Our 9.5 kg vacuum pump hangs from a folding handle of 6 mm steel rod. The handle's two stubs lie in slots in the frame's flat rear face. This part must close the slots, let the stubs turn, and stop the handle when its legs are upright.

Positions are from the pump's centreline and the pivot's height. The slots are 6.6 mm wide, 6.4 mm deep, and run from 19.7 to 44.3 mm on each side. The legs, centred at 41 mm each side, stand in notches open to that face and bend forward 13 mm up. Two M4 tapped holes are 14 mm each side, 1.5 mm below the pivot.

When raised, the grip is 40 mm above the pivot and 19 mm forward of it, and carries 95 N upward.

Behind the face, a cowl leaves 91 mm of width between its screw wells, 11 mm above the pivot and 13 mm of depth. Motor posts begin 14 mm below the pivot. It is used indoors. Quantity: 5,000 a year.

One flat plate does all three jobs. Against the frame's face it closes both slots and leaves the 6 mm rod 0.4 mm of play in their 6.4 mm depth. The raised legs then lean on the same face.

The lift acts 19 mm forward of the pivot and presses the legs rearward. The plate's top edge is 10.9 mm above the pivot, just under the cowl, because a longer lever lowers that force: 95 × 19 / 10.9 = 166 N, or 83 N a leg.

At 90 mm wide, the plate covers the legs, whose outer sides are at 44 mm, and still passes between the screw wells. It is 19.4 mm high.

Each leg bends the plate about a screw 27 mm further in. Across the 4.5 mm screw hole, 14.9 mm of width is left: 83 × 27 / (14.9 × 4² / 6) = 56 MPa. S355 yields at 355 MPa, so 4 mm is ample.

The outline, the two screw holes and two further 5 mm holes are laser-cut in one pass, with no bends. Zinc plating keeps the steel from rusting.

The model, in build123d:

```python
"""Keeper. The origin is on the shaft's axis, 56.5 mm below the handle's pivot; Y is up, and the face at Z = 4 lies on the frame."""

from build123d import *

CLEARANCE = {3: 3.4, 4: 4.5, 5: 5.5}
RECESS_W = 90
KEEPER_T, KEEPER_Y, KEEPER_SCREWS = 4, (48, 67.4), [(-14, 55), (14, 55)]
KEEPER_HOLES, KEEPER_HOLE = [(-38.5, 62.5), (38.5, 62.5)], 5


def rounds(places, d, start, end, on=Plane.XY, mode=Mode.SUBTRACT):
    """Cuts (or adds) cylinders between two levels of a plane."""
    with Locations(on.offset((start + end) / 2)), Locations(*places):
        Cylinder(d / 2, abs(end - start), mode=mode)


with BuildPart() as keeper:
    with BuildSketch(), Locations((0, sum(KEEPER_Y) / 2)):
        RectangleRounded(RECESS_W, KEEPER_Y[1] - KEEPER_Y[0], 1.5)
    extrude(amount=KEEPER_T)
    rounds(KEEPER_SCREWS, CLEARANCE[4], 0, KEEPER_T)
    rounds(KEEPER_HOLES, KEEPER_HOLE, 0, KEEPER_T)

result = keeper.part
```
